Pivot sleeve of a two-roller bogie, which swings 5° each way under a tracked carrier. 120 a year. Measures run from the middle of its length.

- It turns on a fixed 20 mm pin between frame plates whose faces are 112 mm apart, with a 1.5 mm thrust washer at each end.
- Two wrapped bushes, 20 x 23 x 25 mm, run on the pin.
- A wiper seal, 20 x 28 x 4 mm, keeps mud out at each end.
- Two 6 mm roller plates are welded round it, with their inner faces 47 mm from the middle.
- Worst load: 4.1 kN across the pin.
- A spring passes 33 mm above the pin's axis.

The plates are welded on, so the steel must weld well: S355 bar, turned and bored. Only its end faces rub, and those on plastic thrust washers, so it needs no hardening.

Between the plates and thrust washers there are 109 mm. I make the sleeve 108.5 mm long, which leaves 0.5 mm of end play. The bushes sit near the ends, each 1 mm behind its seal, to resist tilting. They carry 4,100 N / (2 x 20 x 25 mm) = 4.1 MPa, little for such a bush.

An outside diameter of 40 mm leaves 8.5 mm of wall round the bushes and 6 mm round the 28 mm seal seats. It also stays 13 mm below the spring. The seal seats are 4 mm deep, so the seals end flush.

Welding shrinks and bends the bore, and the plates lie partly over the seal seats, so the 23 mm is reamed and the 28 mm seats are finish-bored only after the plates are on. Chamfers lead bushes and seals in.

CAD program (CadQuery, mm):

```python
"""Bogie boss."""

import cadquery as cq

LEAD_IN = 0.8
BOGIE_BOSS = (40, 108.5)
BOGIE_BUSH = (20, 23, 25)
BOGIE_SEAL = (20, 28, 4)

boss = (
    cq.Workplane("XY")
    .cylinder(BOGIE_BOSS[1], BOGIE_BOSS[0] / 2)
    .faces(">Z")
    .workplane()
    .cboreHole(BOGIE_BUSH[1], BOGIE_SEAL[1], BOGIE_SEAL[2])
    .faces("<Z")
    .workplane()
    .hole(BOGIE_SEAL[1], BOGIE_SEAL[2])
)

# Seal mouths, bush bore and outer rims
boss = boss.faces("<Z or >Z").edges(cq.selectors.RadiusNthSelector(0)).chamfer(0.5)
boss = boss.edges(cq.selectors.RadiusNthSelector(0)).chamfer(LEAD_IN)
boss = boss.edges(cq.selectors.RadiusNthSelector(-1)).chamfer(LEAD_IN)

result = boss
```
